We need the shaft of a 1.8 kW servo motor. Millimetres from the mounting face, minus is forward.

- Output: 24 h6 from -58 to -18, key 8 x 7 x 25 centred at -42.5, end tapped M5, 12 deep.
- Front bearing 30 x 62 x 16 from -2, fixed on the shaft both ways.
- Rotor core: bore 39.96, from 20.5 to 97.5, pressed on, with a tab 4.95 wide and 1.6 high, from 23.5 to 94.5, that clocks it.
- Brake hub: bore 30, from 114 to 129, key 8 x 7 x 14, fixed both ways, 32 N m.
- Rear bearing 20 x 42 x 12 from 153.
- Encoder hub: bore 12, from 172 to 180, key 3 x 3 x 6 centred at 175.5, one M4 screw in the end.

Core, brake hub, rear bearing and encoder hub go on from the rear. Loads: 980 N across at -56, 392 N along, 28.7 N m peak, up to 3,000 rpm. 20,000 a year.

Everything behind the front bearing goes on from the rear, so the shaft is thickest at a 44 mm collar just ahead of the core. From there it steps down to 40, 36, 30, 25, 20 and 12. The front bearing comes from the other end, against a 37 mm shoulder. Grooves for standard 30 mm retaining rings lock that bearing and the brake hub.

C45 bar, turned, milled and ground on the journals, is strong enough. Bending peaks where the 24 mm output meets the 28 mm neck: 980 x 38 / 1,357 = 27 MPa. Peak torque adds 11 MPa of shear.

The core's seat is knurled for the press fit. A keyway 5 wide and 1.8 deep runs out at its rear end, so the tabs can enter. The bearing journals are 0.01 over size for a tight ring, and the hub seats 0.01 under, so that the hubs slide on.

The model, in build123d:

```python
"""Shaft."""

from functools import cache
from math import dist, radians, tan
from build123d import *

SHAFT_END = -58
PILOT_H = 6
STACK_AT = 23.5
STACK_L = 71
CORE_KEYWAY = (5, 1.8)
BALANCE_T = 3
SEAT_D = 40
SEAT_RELIEF = (39.4, 1.6)
OUTPUT_D, OUTPUT_L, NECK_D = 24, 40, 28  # 24 h6, with a DIN 6885 key and an M5 centre thread
KEY_W, KEY_H, KEYWAY_DEPTH, KEY_L, KEY_AT = 8, 7, 4, 25, -42.5
KEY_GRIP = 0.02  # N9
FRONT_BEARING, FRONT_BEARING_AT = (30, 62, 16), -2  # 6206
REAR_BEARING, REAR_BEARING_AT = (20, 42, 12), 153  # 6004: it passes through the brake
JOURNAL_GRIP, SLIP = 0.01, 0.01  # k5 on the journals, h6 on the lengths that take a hub
SHAFT_RING = (28.6, 1.5, 1.6)  # DIN 471 30: groove, thickness, width
STUB_D, STUB_END, STUB_KEY, STUB_KEYWAY_DEPTH, STUB_KEY_AT = 12, 180, (3, 3, 6), 1.8, 175.5
HUB_D, HUB_AT, HUB_L, HUB_KEY_L = 30, 114, 15, 14
THREAD = {2.5: (0.45, 2.9), 3: (0.5, 3.4), 4: (0.7, 4.5), 5: (0.8, 5.5)}
HUNG = (Align.CENTER, Align.CENTER, Align.MAX)
FORWARD = Rot(180, 0, 0)


def outline(points, plane=Plane.XY):
    """A closed sketch through corners (x, y) or (x, y, radius)."""
    clockwise = sum(a[0] * b[1] - a[1] * b[0] for a, b in zip(points, [*points[1:], points[0]])) < 0
    with BuildSketch() as sketch:
        Polygon(*[p[:2] for p in points][::-1 if clockwise else 1], align=None)
        for radius in sorted({p[2] for p in points if len(p) == 3}):
            rounded = [p[:2] for p in points if p[2:] == (radius,)]
            fillet([v for v in sketch.vertices() if any(dist((v.X, v.Y), p) < 1e-6 for p in rounded)], radius)
    return plane * sketch.sketch


def section(*points):
    """A section (r, z) to revolve about z."""
    return outline(points, Plane.XZ)


def level(y, x=0, z=0):
    """A plane at height y that looks up."""
    return Plane((x, y, z), x_dir=(1, 0, 0), z_dir=(0, 1, 0))


def drill_depth(size, depth):
    return depth + 2 * THREAD[size][0]


@cache
def tapped(size, depth):
    """What drill and tap take out of a blind hole, down from z = 0."""
    core, floor = (size - THREAD[size][0]) / 2, drill_depth(size, depth)
    with BuildPart() as hole:
        revolve(section((0, 0), (size / 2, 0), (size / 2, -depth), (core, -depth), (core, -floor),
                        (0, -floor - core * tan(radians(20)))), Axis.Z)
    return hole.part


def annulus(inner, outer, z=0):
    with BuildSketch(Plane.XY.offset(z)) as sketch:
        Circle(outer)
        Circle(inner, mode=Mode.SUBTRACT)
    return sketch.sketch


def shaft_steps():
    """Each length of the shaft from the output end: diameter, and the station where it ends."""
    front_end, seat_at = FRONT_BEARING_AT + FRONT_BEARING[2], STACK_AT - BALANCE_T
    return [(OUTPUT_D - SLIP, SHAFT_END + OUTPUT_L), (NECK_D, -PILOT_H), (FRONT_BEARING[0] + JOURNAL_GRIP, front_end), (37, front_end + 3),
            (44, seat_at), (SEAT_D, STACK_AT + STACK_L + BALANCE_T + 2), (36, HUB_AT), (HUB_D - SLIP, HUB_AT + HUB_L + 5),
            (25, REAR_BEARING_AT), (REAR_BEARING[0] + JOURNAL_GRIP, REAR_BEARING_AT + REAR_BEARING[2] + 1), (STUB_D - SLIP, STUB_END)]


def shaft_profile(steps, lead=0.5):
    """The outline (r, z), with a lead-in on every outer corner."""
    points, z = [], SHAFT_END
    for k, (d, end) in enumerate(steps):
        r = d / 2
        rises, falls = k == 0 or steps[k - 1][0] < d, k == len(steps) - 1 or steps[k + 1][0] < d
        points += [(r - lead, z), (r, z + lead)] if rises else [(r, z)]
        points += [(r, end - lead), (r - lead, end)] if falls else [(r, end)]
        z = end
    return points


SHAFT_GROOVES = (FRONT_BEARING_AT - SHAFT_RING[2], HUB_AT + HUB_L)
KEYWAYS = ((OUTPUT_D, KEY_AT, KEY_L, KEY_W - KEY_GRIP, KEYWAY_DEPTH), (HUB_D, HUB_AT + HUB_L / 2, HUB_KEY_L, KEY_W - KEY_GRIP, KEYWAY_DEPTH),
           (SEAT_D, STACK_AT + STACK_L / 2 + 3, STACK_L + 6 + CORE_KEYWAY[0], *CORE_KEYWAY),
           (STUB_D, STUB_KEY_AT, STUB_KEY[2], STUB_KEY[0] - KEY_GRIP, STUB_KEYWAY_DEPTH))
CENTRE_THREADS = ((5, 12), (4, 10))

with BuildPart() as shaft:
    revolve(section((0, SHAFT_END), *shaft_profile(shaft_steps()), (0, STUB_END)), Axis.Z)
    for z in SHAFT_GROOVES:
        extrude(annulus(SHAFT_RING[0] / 2, 16, z), amount=SHAFT_RING[2], mode=Mode.SUBTRACT)
    extrude(annulus(SEAT_RELIEF[0] / 2, SEAT_D, STACK_AT - BALANCE_T), amount=SEAT_RELIEF[1], mode=Mode.SUBTRACT)
    for d, z, length, width, depth in KEYWAYS:
        with BuildSketch(level(d / 2 - depth, z=z)):
            SlotOverall(length, width, rotation=90)
        extrude(amount=KEY_H, mode=Mode.SUBTRACT)
    for place, (size, depth) in zip((Pos(0, 0, SHAFT_END) * FORWARD, Pos(0, 0, STUB_END)), CENTRE_THREADS):
        with Locations(place):
            add(tapped(size, depth), mode=Mode.SUBTRACT)
            Cone(0, size / 2 + 0.5, (size / 2 + 0.5) / tan(radians(30)), align=HUNG, mode=Mode.SUBTRACT)

result = shaft.part
```
